Four upright spindles in a rover, three for steering and one for its carousel, are each turned by a chain sprocket, and this part joins sprocket to spindle. Heights are from the top of the sleeve that it stands on, a ring of 36 mm inside and 44 mm outside. The spindle is 25 mm in diameter, with an 8 mm cross hole at 14 mm. The sprocket's underside lies at 37 mm; it is 2.5 mm thick, with a 40.2 mm bore and five M4 clearance holes on a 51 mm circle. At 78 mm the inner ring of the upper bearing, 32 mm outside, must find a shoulder to be clamped on. A fixed bracket with a 41 mm bore surrounds everything above 48 mm. Peak torque is 22 N m; four are needed a year.

One turned piece can drive the sprocket and also be the bearing's shoulder, which saves a separate spacer. I turn it from 6061 bar. The spindle bore and the sprocket's 40 mm spigot are cut in one chucking, so the sprocket runs true.

The flange is 61 mm across and 7 mm thick, room for five tapped M4 holes. At 22 N m they share 22 / 0.0255 = 863 N. Below the flange the body is 40 mm in diameter, so a 40 mm long spring pin ends flush. The pin sees 880 N at each side of the spindle.

Above the sprocket the hub narrows to a 31.5 mm nose that runs up to 78 mm. It bears on the inner ring only, and passes through the bracket's bore with 4.7 mm to spare all round. The bolt circle and pin hole are made in a jig, and the hub is anodised.

The part in build123d (millimetres):

```python
"""Sprocket hub. Its nose is the shoulder that the upper bearing is clamped against."""

import math
from build123d import *

def sin(a):
    return math.sin(math.radians(a))


def cos(a):
    return math.cos(math.radians(a))


def ring(r, count, start=0):
    return [(r * cos(start + 360 * k / count), r * sin(start + 360 * k / count)) for k in range(count)]


SPIGOT_D, HUB_D, HUB_PCD, HUB_SCREWS = 40, 61, 51, 5
SPINDLE_D = 25
SLIP = 0.03
BEARING_W = 12
RING_D = 31.5
BOSS_TOP = 640
HUB_Z = 550
SPROCKET_Z = 587
PIN_D = 8
HUB_PIN_Z = 564
CUT = Mode.SUBTRACT


def section(points):
    """Half the section of a turned piece, from (diameter, z) points."""
    return Face(Wire.make_polygon([(d / 2, 0, z) for d, z in points]))


def at(point, way=(0, 0, 1)):
    """A place at the point, with its z along the way."""
    return Plane(origin=point, z_dir=way).location


def bore(d, depth, places):
    """Holes that go down from each place."""
    for place in places:
        add(Solid.make_cylinder(d / 2, depth, Plane((0, 0, -depth))).moved(place), mode=CUT)


def cross_hole(d, z, reach):
    bore(d, reach, [at((reach / 2, 0, z), (1, 0, 0))])


fit, seat, top = SPINDLE_D + SLIP, SPROCKET_Z - HUB_Z, BOSS_TOP - BEARING_W - HUB_Z
with BuildPart() as hub:
    revolve(section([(fit + 1, 0), (SPIGOT_D - 1, 0), (SPIGOT_D, 0.5), (SPIGOT_D, seat - 7), (HUB_D, seat - 7), (HUB_D, seat), (SPIGOT_D, seat), (SPIGOT_D, seat + 3.5), (SPIGOT_D - 1, seat + 4),
                     (RING_D, seat + 4), (RING_D, top), (fit + 1, top), (fit, top - 0.5), (fit, 0.5)]), Axis.Z)
    bore(4, 7, [Pos(x, y, seat) for x, y in ring(HUB_PCD / 2, HUB_SCREWS)])
    cross_hole(PIN_D, HUB_PIN_Z - HUB_Z, SPIGOT_D + 2)

result = hub.part
```
